We need the ring that closes the gap between the lower skirt and the upper deck of a round indoor robot base. Fourteen infrared sensors and three light strips work through it, yet people should not see them. Heights are from the floor, radii from the centre line.

- Skirt: flat top at 72 mm, radius 189.4 to 192. Inside it a lip rises to 74.5, outer radius 189.4 falling to 189.2.
- Deck: flat underside at 94 mm, radius 182.1 to 184. Its lip hangs to 91.5, outer radius 182.1 falling to 181.9.
- Sensors and strips fill everything inside radius 177.
- The skirt's top has a free notch at the back, 12 mm wide and 0.5 deep.

Skirt and deck are each held to the chassis. The skirt reaches furthest out and meets walls first; the ring sees only stray shoes. We build 1,500 a year.

The ring must pass infrared and coloured light but hide what is behind it, so it is tinted polycarbonate. Moulding gives a clear, even wall at this volume.

It needs no screws. It is 22 mm high and is trapped between the skirt's top and the deck's underside. At each end a lip 1.2 to 3 mm thick laps outside the neighbour's lip with roughly 0.3 mm of play, which centres the ring and blocks a straight view in.

The outside is a plain cone from radius 191.7 to 184.3, which is 0.3 mm inside the skirt's edge and 0.3 mm outside the deck's. Between the laps the wall is about 2.8 mm thick and nearly constant, so all sensors look through the same wall, some of them at a slant. The cone draws freely upward. Inside, the bore is tightest at 91 mm, where the mould halves meet, and it opens both ways from there. The gate sits under the lower edge at the back, where the skirt's notch takes its stub.

CAD program (FreeCAD, mm):

```python
"""Band."""

import FreeCAD as App
import Part
from FreeCAD import Vector

BASE_R = 192
BAND_Z = 72
DECK_Z = 94
DECK_R = 184
LAP = 2.5  # skirt and deck lap inside the band


def profile(points):
    """Half section (r, z) of a round piece."""
    corners = [Vector(r, 0, z) for r, z in points]
    return Part.Face(Part.makePolygon(corners + corners[:1]))


band = profile([
    (BASE_R - 0.3, BAND_Z),
    (DECK_R + 0.3, DECK_Z),
    (DECK_R - 1.6, DECK_Z),
    (DECK_R - 1.7, DECK_Z - LAP - 0.5),
    (BASE_R - 4.2, BAND_Z + LAP + 0.5),
    (BASE_R - 2.5, BAND_Z + LAP + 0.4),
    (BASE_R - 2.3, BAND_Z),
]).revolve(Vector(0, 0, 0), Vector(0, 0, 1), 360)

result = band
Part.show(result)
```
